Short sleeves on a robot's dress end in a plain cut edge, and the stylist wants a raised hem in a contrasting colour. This piece trims the front half of the left sleeve; the rear half of the right sleeve has the same shape when turned round, so the yearly need is 400.

The sleeve's edge is level, 965 mm above the floor. The sleeve there is about 72 mm wide and 76 deep, centred 186 mm from the robot's middle, and widens slightly upward. The trim runs from the side seam round to the armpit, 140 mm from the middle. It may stand out 5 mm and rise 15 mm at most. Guests brush past it, but it carries nothing.

The hem has to follow a surface that curves both ways, and an even glue line matters more than strength. Resin printing gives a fine surface for yellow paint and needs no tool for 400 small pieces.

I make the bead 10 mm high and 3 mm proud, enough to cast a shadow line. The long outer edges are rounded to 1.5 mm, so nothing catches on clothing. Its underside is level with the sleeve's edge. The inner face follows the sleeve with a gap of 0.15 mm for adhesive, and both ends stop 0.15 mm short of the seam's plane, so the back of the dress can come off without tearing the trim.

The part in FreeCAD (millimetres):

```python
"""Cuff bead A. The raised hem of the sleeve: ahead on the left arm, behind on the right. It is bonded on"""

import math
import FreeCAD as App
import Part
from FreeCAD import Vector

BOND = 0.15  # bond line between the sleeve and the bead on its outside
SEAM = 0.15  # each half stops this short of the parting plane
DRAFT = 2
CUFF = 965
BODICE_ROWS = [  # height, drop at the throat; the trunk's half width, flat, front, back and reach; the sleeve's outside, half width, half depth and start angle; the armpit's dent
    (944, 0, 120, 20, 92, 94, 120, 221, 35, 36, 180, 14),
    (965, 0, 127, 31, 94, 95, 127, 222, 36, 38, 180, 14),
    (986, 0, 133, 45, 98, 96, 133, 222, 37, 40, 180, 14),
    (1005, 0, 136, 62, 102, 96, 136, 222, 38, 42, 180, 14),
    (1022, 0, 137, 66, 102, 96, 136, 223, 39, 44, 172, 6),
    (1048, 0, 144, 66, 102, 96, 137, 223, 41, 47, 144, 3),
    (1078, 0, 150, 66, 102, 96, 137, 223, 44, 49, 130, 4),
    (1105, 0, 155, 66, 102, 96, 135, 222, 46, 51, 116, 3),
    (1123, 0, 159, 66, 102, 96, 133, 220, 49, 52, 107, 1),
    (1140, 0, 164, 62, 102, 96, 128, 215, 56, 53, 97, 0),
    (1159, 3, 178, 15, 90, 82, 115, 200, 68, 52, 84, 0),
    (1173, 6, 165, 0, 68, 64, 94, 171, 84, 46, 72, 0),
    (1181, 8, 115, 0, 56, 55, 62, 130, 96, 41, 62, 0),
    (1185, 8, 58, 0, 50, 50, 38, 64, 64, 46, 40, 0),
    (1188, 6, 49, 0, 49, 49, 32, 49, 49, 49, 38, 0),
    (1200, 0, 49, 0, 49, 49, 32, 49, 49, 49, 38, 0),
    (1218, 0, 49, 0, 49, 49, 32, 49, 49, 49, 38, 0)]
CUFF_BEAD, ARMPIT_X = (10, 3), 140  # height, and how far it stands out from the sleeve; distance from the robot's middle to the gap between sleeve and trunk


def sin(angle):
    return math.sin(math.radians(angle))


def cos(angle):
    return math.cos(math.radians(angle))


def block(x0, x1, y0, y1, z0, z1):
    return Part.makeBox(x1 - x0, y1 - y0, z1 - z0, Vector(x0, y0, z0))


def blend(points, t):
    """The place at t (0 at the first point, 1 at the next) on the fair curve that these points steer."""
    i = min(int(t), len(points) - 2)
    f, b, c = t - i, points[i], points[i + 1]
    a = points[i - 1] if i else [2 * p - q for p, q in zip(b, c)]
    d = points[i + 2] if i + 2 < len(points) else [2 * q - p for p, q in zip(b, c)]
    weights = ((1 - f) ** 3, 4 - 6 * f * f + 3 * f ** 3, 1 + 3 * f + 3 * f * f - 3 * f ** 3, f ** 3)
    return tuple(sum(w * v for w, v in zip(weights, values)) / 6 for values in zip(a, b, c, d))


def faired(points, steps):
    return [blend(points, k / steps) for k in range((len(points) - 1) * steps + 1)]


def lofted(grid, inset):
    """The solid behind a grid of sections that arch toward -y, moved in by inset."""
    grid, wires = [[Vector(*p) for p in row] for row in grid], []
    for i, row in enumerate(grid):
        before, after, points = grid[max(i - 1, 0)], grid[min(i + 1, len(grid) - 1)], []
        for k, point in enumerate(row):
            inward = (after[k] - before[k]).cross(row[min(k + 1, len(row) - 1)] - row[max(k - 1, 0)])
            inward.normalize()
            if i in (0, len(grid) - 1):  # the end sections stay flat
                across = (row[-1] - row[0]).cross(Vector(0, 1, 0))
                across.normalize()
                inward = inward - across * inward.dot(across)
                inward = inward * (1 / inward.dot(inward))
            points.append(point + inward * inset)
        curve = Part.BSplineCurve()
        curve.interpolate(Points=points, Parameters=[float(k) for k in range(len(points))])
        wires.append(Part.Wire([curve.toShape(), Part.makeLine(points[-1], points[0])]))
    return Part.makeLoft(wires, True, False, False, 8)


def bodice_section(row, rear):
    """The points that steer one level of the bodice: trunk, armpit and sleeve."""
    z, drop, a, flat, front, back, reach, outside, sa, sb, start, dent = row
    trunk = [(x := reach * sin(10 * k), (back if rear else front) * math.sqrt(1 - (max(x - flat, 0) / (a - flat)) ** 2)) for k in range(10)]
    swell = 3 / (2 + cos(start / 5))
    sleeve = [(outside - sa + sa * swell * cos(start * k / 5), sb * swell * sin(start * k / 5)) for k in (5, 4, 3, 2, 1)]
    (x0, y0), (x1, y1) = trunk[-1], sleeve[0]
    armpit = [(x0 + (x1 - x0) * f, y0 + (y1 - y0) * f - dent) for f in (1 / (3 + dent / 2), 1 - 1 / (3 + dent / 2))]
    step = sleeve[-1][1] / 2
    lean = max((outside - sleeve[-1][0]) / 5, step * sin(DRAFT) * 1.5)
    side = [(outside - lean, step), (outside, 0), (outside + lean, -max(step, 1.5 * dent, 9))]
    half = [(x, -y, z - (0 if rear else drop * max(y / front, 0) ** 2)) for x, y in trunk + armpit + sleeve + side]
    return [(-x, y, z) for x, y, z in half[:0:-1]] + half


def bodice_body(rear, inset=0):
    """A half of the bodice with its sleeves, facing -y."""
    levels = [faired(bodice_section(row, rear), 2) for row in BODICE_ROWS]
    return lofted(list(zip(*(faired(column, 4) for column in zip(*levels)))), inset)


height, proud = CUFF_BEAD
bead = bodice_body(False, -proud).common(block(ARMPIT_X, 300, -300, -SEAM, CUFF, CUFF + height))
bead = bead.makeFillet(proud / 2, sorted(bead.Edges, key=lambda e: e.Length)[-2:])
bead = bead.cut(bodice_body(False, -BOND))

result = bead
Part.show(result)
```
